Trolleys carry a crane bridge and its carriage along aluminium I-beams. Each trolley has four of these running pieces, on the beam's lower flange.

Interfaces, measured from the inner face of the trolley's side plate:

- Ball bearing 6201 (12 × 32 × 10 mm) on a fixed axle, from 12 to 22 mm. Its inner ring is already held.
- The beam's edge is at 8 mm on the guiding rail and 11 mm on the other. The flange is 10 mm thick.
- The axle is 30 mm above the running surface.
- The side plate's folded edge is 37 mm from the axle.

It must guide the trolley sideways with about 1 mm of play on the guiding rail. Load up to 1 kN, speed 0.5 m/s, some grinding dust, no lubrication. It should run quietly and spare the aluminium. 1,280 a year.

Running dry on bare aluminium points to a plastic tread. Acetal is stiff enough: with the trolley pushed fully aside on the rail that doesn't guide, 1 kN rests on about 10 mm of tread, and the peak pressure is an estimated 57 MPa. At 1,280 a year the wheel is turned from bar, which needs no mould.

The tread is 60 mm in diameter, as the axle's height demands. A 70 mm flange, 4 mm wide, runs 3 mm off the side plate. That leaves 1 mm to the beam's edge on the guiding rail, and 2 mm to the plate's folded edge.

The bearing is pressed 0.08 mm tight into a seat 19 mm deep, against a shoulder with a 27 mm bore. No circlip is needed in the wheel. The shoulder stops it from creeping toward the plate, and the flange meets the beam's edge before it can creep off the other way. The seat is bored in soft jaws that hold the tread, so both run true.

The model, in FreeCAD:

```python
"""Wheel. Its shoulder one way and the beam's edge the other keep it on its bearing.
z = 0 is the flange's outer face, 3 mm off the side plate's inner face; z points away from the plate."""

import FreeCAD as App
import Part
from FreeCAD import Vector

UP = Vector(0, 0, 1)
WHEEL_D = 60
WHEEL_W = 24
WHEEL_FLANGE = (70, 4)
BALL_6201 = (12, 32, 10)
WHEEL_SEAT = 19
ACETAL_PRESS = 0.08


def step(d, z0, z1, first=0, last=0):
    """One diameter of an outer profile, with a chamfer at its first and its last end; negative chamfers for a bore."""
    return [*([(d - 2 * first, z0)] if first else []), (d, z0 + abs(first)), (d, z1 - abs(last)), *([(d - 2 * last, z1)] if last else [])]


WHEEL_OUTSIDE = step(WHEEL_FLANGE[0], 0, WHEEL_FLANGE[1], 0.5, 0.5) + step(WHEEL_D, WHEEL_FLANGE[1], WHEEL_W, 0, 1)
WHEEL_INSIDE = step(BALL_6201[1] - ACETAL_PRESS, 0, WHEEL_SEAT, -0.8) + step(BALL_6201[1] - 5, WHEEL_SEAT, WHEEL_W)

points = [Vector(d / 2, 0, z) for d, z in [*WHEEL_OUTSIDE, *WHEEL_INSIDE[::-1]]]
profile = Part.Face(Part.makePolygon([*points, points[0]]))
result = profile.revolve(Vector(0, 0, 0), UP, 360)
Part.show(result)
```
